Three legs of a toy robot hang by ball ends from a ring that a disc inside it carries round; this is the ring's lower half, divided at mid-height. From the ring's centre and dividing plane, the balls are 7 mm across on 4 mm necks at radius 20.5, at 0, 120 and 240 degrees, and must swivel by about 12 degrees. The disc turns inside the ring: it is 27 mm across and 6 mm thick, with a flange 31 mm across and 2 mm thick. At 60 degrees a guide bar 3.2 mm thick crosses at radius 26 and must stay level with the ring. The balls press down with 31 N together, or 94 N on one if a leg is held. The upper half offers threads for 2.2 mm screws at radius 19.6, at 25, 95, 180 and 300 degrees; 200,000 a year.

Dividing the ring through the balls' centres makes every socket a plain half sphere, so the mould needs no undercuts and the legs are just laid in. I choose nylon, since it is tough and slides on both balls and disc.

The ring is 36 mm across and 4.8 mm deep, with three lobes of the same depth under the balls. The sockets have 0.12 mm of play all round. The lobes end at radius 22.5, where the socket's mouth is 6 mm wide: the 4 mm neck can swing in it, but the ball can't pass.

A step 1.1 mm deep takes half of the disc's flange. The balls push this half down, so its six screws carry the load to the upper half, which rests on the flange. Their heads lie in recesses under 1.6 mm of material. Four screws, at 25, 95, 180 and 300 degrees, wouldn't be enough for a held leg: the ball at 240 degrees would lie between two that are 34 mm apart, and its 94 N would bend the ring with 94 x 34 / 8 = 400 N mm. On the section modulus of 6.1 mm³ that a ring 3 mm deep has at a screw, that is 65 N/mm², before any twist, while moist nylon yields at about 45. So six screws stand 25 degrees to either side of each ball (at 25, 95, 145, 215, 265 and 335 degrees): 16.6 mm apart, they bring the bending of such a ring down to 32 N/mm². I ask the upper half's designer for threads at 145, 215, 265 and 335 degrees, in place of those at 180 and 300. The ball still twists the ring, since it sits 5.4 mm outside the middle of the ring's section beside the lobe: 47 x 5.4 = 254 N mm on each side. At 3 mm of depth, with a torsion modulus of about 7 mm³, that would be 36 N/mm² of shear, while moist nylon yields in shear at about 26. So this half's ring is 4.8 mm deep, like the lobes: with about 16 mm³ the twist leaves 16 N/mm², and with a section modulus of about 14 mm³ at a screw the bending falls to 94 x 16.6 / 8 / 14 = 14 N/mm². A flat arm, 1.6 mm thick, reaches under the guide bar with 0.1 mm of clearance and lifts it along.

The part in build123d (millimetres):

```python
"""Carrier bottom."""

import math
from build123d import *

DRAFT = 1.0
FINE = 0.6
PLAY = 0.2
PILOT = 1.7
CLEAR = 2.4
HEAD_ROOM = 4.8
GUIDE_R, GUIDE_ANGLE, GUIDE_SPREAD = 30, 60, 30  # the guide bar slides on two rods at this radius, 30 degrees to either side of its own angle
CROSSHEAD_THICK = 3.2
SHOE_TONGUE = 4
SHOE_DECK = 2.9
LOBE_HALF = 4.8  # also the depth of this half's ring, which the balls bend and twist
FORK_ROOT, FORK_TIP = [(14, 5), (11.5, 9), (15, 13.4)], 6  # the upper half's arm; not used in this half
SWIVEL_R, SWIVEL_FLANGE_R, SWIVEL_HALF = 13.5, 15.5, 3
BALL_R, BALL_D = 20.5, 7
CARRIER_SCREWS = [(19.6, a) for a in (25, 95, 145, 215, 265, 335)]  # 25 degrees to either side of each ball
THROW = 3.5


def polar(r, angle, u=0.0, v=0.0):
    return u + r * math.cos(math.radians(angle)), v + r * math.sin(math.radians(angle))


def slope(angle):
    return math.tan(math.radians(angle))


def poly(*points):
    """A sketch through corners (u, v) or (u, v, radius). Like every sketch here it can be drawn inset."""
    if sum(a[0] * b[1] - b[0] * a[1] for a, b in zip(points, points[1:] + points[:1])) < 0:
        points = points[::-1]

    def draw(inset=0.0):
        corners = []
        for k, p in enumerate(points):
            before, here, after = (Vector(*q[:2]) for q in (points[k - 1], p, points[(k + 1) % len(points)]))
            a, b = (here - before).normalized(), (after - here).normalized()
            turn, inward = math.atan2(a.cross(b).Z, a.dot(b)), Vector(-a.Y - b.Y, a.X + b.X) / (1 + a.dot(b))
            here += inward * inset
            if len(p) < 3 or not p[2]:
                corners.append([here])
                continue
            r = max(p[2] - math.copysign(1, turn) * inset, 0.2)
            run, rise = r * math.tan(abs(turn) / 2), r / math.cos(turn / 2) - r
            corners.append([here - a * run, here + (b - a).normalized() * rise, here + b * run])
        edges = []
        for this, following in zip(corners, corners[1:] + corners[:1]):
            if len(this) > 1:
                edges.append(Edge.make_three_point_arc(*this))
            if (following[0] - this[-1]).length > 1e-5:
                edges.append(Edge.make_line(this[-1], following[0]))
        return Wire(edges)

    return draw


def rect(u0, u1, v0, v1, r=0):
    return poly((u0, v0, r), (u1, v0, r), (u1, v1, r), (u0, v1, r))


def disc(u, v, d):
    return lambda inset=0.0: Wire.make_circle(d / 2 - inset, Plane(origin=(u, v, 0), x_dir=(0.8, 0.6, 0), z_dir=(0, 0, 1)))


def plane(axis, height):
    """Sketches along x are drawn in (y, z), along y in (x, z), along z in (x, y)."""
    return {"x": Plane.YZ, "y": Plane.XZ, "z": Plane.XY}[axis].offset(-height if axis == "y" else height)


def stack(axis, sketch, *levels):
    """A ruled loft of one sketch through (height, inset) levels: walls with chamfers."""
    return Solid.make_loft([plane(axis, height) * sketch(inset) for height, inset in levels], ruled=True)


def pad(axis, sketch, start, end, draft=DRAFT, inset=0.0, edge=0.0):
    """An extrusion that is full size at start and tapers toward end, where edge is its chamfer."""
    if not draft and not edge:
        return Solid.extrude(Face(plane(axis, start) * sketch(inset)), plane(axis, end).origin - plane(axis, start).origin)
    taper = inset + abs(end - start) * slope(draft)
    return stack(axis, sketch, (start, inset), *([(end - math.copysign(edge, end - start), taper), (end, taper + edge)] if edge else [(end, taper)]))


def peg(axis, place, d, start, end, draft=FINE, edge=0.0):
    return pad(axis, disc(*place, d), start, end, draft, edge=edge)


def bore(axis, place, d, start, end):
    return pad(axis, disc(*place, d), start, end, 0)


def put(*features):
    add(list(features))


def cut(*features):
    add(list(features), mode=Mode.SUBTRACT)


def pattern(feature, angles, axis=Axis.Z):
    return [feature.rotate(axis, a) for a in angles]


def around(count, first=0.0):
    return [first + 360 * k / count for k in range(count)]


GUIDE_X, GUIDE_Y = polar(GUIDE_R, GUIDE_SPREAD)
ARM_END = GUIDE_X + 5.5
FORK = poly(*[(x, -y) for x, y in FORK_ROOT], (ARM_END, -FORK_TIP, 1), (ARM_END, FORK_TIP, 1), *FORK_ROOT[::-1])
way = -1

arm, root, lobe = FORK if way > 0 else rect(14, ARM_END, -5, 5, 1), rect(14, 17.2, -5, 5), rect(SWIVEL_R + 1, BALL_R + 2, -5.2, 5.2, 1.2)
low, high = (SHOE_DECK + PLAY / 2, LOBE_HALF) if way > 0 else (-(CROSSHEAD_THICK + PLAY) / 2, -SWIVEL_HALF - 0.3)
screws = [polar(*s) for s in CARRIER_SCREWS]
with BuildPart() as half:
    put(bore("z", (0, 0), 36, 0, SWIVEL_HALF if way > 0 else -LOBE_HALF), *[pad("z", *f, 0).rotate(Axis.Z, GUIDE_ANGLE) for f in ((arm, low, high), (root, 0, low))])
    put(*pattern(pad("z", lobe, 0, way * LOBE_HALF, edge=0.9), around(3)), *[peg("z", s, 5.4, 0, way * (5.6 if way > 0 else 1.6)) for s in screws])
    cut(bore("z", (0, 0), 2 * SWIVEL_R + PLAY, -6, 6), bore("z", (0, 0), 2 * SWIVEL_FLANGE_R + 0.4, -1.1, 1.1))
    cut(*pattern(Pos(BALL_R, 0, 0) * Rot(0, 90, 0) * Rot(0, 0, -90 * way) * Solid.make_sphere(BALL_D / 2 + 0.12), around(3)))
    if way > 0:
        cut(pad("z", rect(GUIDE_X - THROW - 6.2, 40, -(SHOE_TONGUE + PLAY) / 2, (SHOE_TONGUE + PLAY) / 2), SHOE_DECK - 0.2, 6, 0).rotate(Axis.Z, GUIDE_ANGLE))
    cut(*[bore("z", s, PILOT if way > 0 else CLEAR, -6, 6) for s in screws], *[bore("z", s, HEAD_ROOM, -6, -1.6) for s in screws if way < 0])

result = half.part
```
